- Closes the rear end of an air cylinder's bore and carries a soft pad for the piston.
- Datum: the face toward the piston, z = 0, with z outward.
- The bore is 10 mm up to z = 2.48, then opens at 30° to its axis to 10.6 mm at z = 3, to lead the O-ring in. There it steps to a 12 mm seat. A circlip's inner face lies at z = 4.5, in a 12.5 mm groove.
- Sealed by an O-ring 8 x 1.2 mm, which enters from outside, past that groove.
- The pad's stem is 5.6 mm across and 1.4 mm long, with a bead 6.2 mm across and 0.7 mm long at its end. A 3 mm hole runs through pad and stem. It must snap in and stay.
- Pressure up to 1.5 MPa on the bore's area: 118 N outward.
- 40,000 a year, two per cylinder.

All features are round, so the cover is turned from 6061-T6 bar and anodised.

It seals on a 9.9 mm shank in the bore, not in the seat. The O-ring on its 8.1 mm groove floor is about 10.5 mm across and passes the 12 mm seat and the circlip groove without touching. The groove leaves 0.95 mm for the 1.2 mm cord, a squeeze of a fifth.

The head is 11.8 mm across and 1.5 mm thick. It stands free in the seat, so only the bore centres the cover. Its outer edge is broken by just 0.1 mm, to bear fully on the circlip.

A recess 5.6 mm across and 1.4 mm deep takes the stem, with an undercut of 6.4 x 0.8 mm for the bead. Between undercut and O-ring groove (8.1 - 6.4) / 2 = 0.85 mm of metal remains.

CAD program (OpenSCAD, mm):

```openscad
// Back cover. The inner face lies on z = 0.

$fn = 96;
eps = 0.01;

// lead-in of holes and shaft ends; broken edge; edge that bears on a circlip
LEAD = 0.3;
SMALL_EDGE = 0.2;
FINE_EDGE = 0.1;
BORE_D = 10;
SEAT_D = 12;
REAR_SEAT_L = 4;
CLIP_SEAT = 2.5;  // the covers' outer faces lie this deep
// the coats leave 0.05 and 0.15 of play
SHANK_D = BORE_D - 0.1;
HEAD_D = SEAT_D - 0.2;
CORD_GROOVE_W = 1.7;
CORD_GROOVE_DEEP = 0.95;
// its O-ring is 10.5 across, and passes the circlip groove without touching
BACK_SHANK_L = 3;
BACK_RING = 1.5;
BACK_L = BACK_SHANK_L + REAR_SEAT_L - CLIP_SEAT;
RECESS_D = 5.6;
RECESS_DEEP = 1.4;
DIMPLE_ANGLE = 120;
// the rear bumper's bead snaps in here
UNDERCUT_D = 6.4;
UNDERCUT_W = 0.8;
REAR_BUMPER_HOLE = 3;

function point_length(d, angle) = d / 2 / tan(angle / 2);

// The half section of a groove or a ring.
module band(inner, outer, start, width) {
    translate([inner / 2, start])
        square([(outer - inner) / 2, width]);
}

// The half section of the shank and the head, with their chamfers.
module body() {
    polygon([
        [0, 0],
        [SHANK_D / 2 - LEAD, 0],
        [SHANK_D / 2, LEAD],
        [SHANK_D / 2, BACK_SHANK_L],
        [HEAD_D / 2 - SMALL_EDGE, BACK_SHANK_L],
        [HEAD_D / 2, BACK_SHANK_L + SMALL_EDGE],
        [HEAD_D / 2, BACK_L - FINE_EDGE],
        [HEAD_D / 2 - FINE_EDGE, BACK_L],
        [0, BACK_L]
    ]);
}

// The half section of the recess, with its lead-in and the drilled dimple.
module recess() {
    tip = RECESS_DEEP + point_length(REAR_BUMPER_HOLE, DIMPLE_ANGLE);
    polygon([
        [-eps, -eps],
        [RECESS_D / 2 + LEAD + eps, -eps],
        [RECESS_D / 2, LEAD],
        [RECESS_D / 2, RECESS_DEEP],
        [REAR_BUMPER_HOLE / 2, RECESS_DEEP],
        [0, tip],
        [-eps, tip]
    ]);
}

rotate_extrude()
    difference() {
        body();
        band(BORE_D - 2 * CORD_GROOVE_DEEP, SEAT_D, BACK_RING - CORD_GROOVE_W / 2, CORD_GROOVE_W);
        recess();
        band(REAR_BUMPER_HOLE, UNDERCUT_D, RECESS_DEEP - UNDERCUT_W, UNDERCUT_W);
    }
```
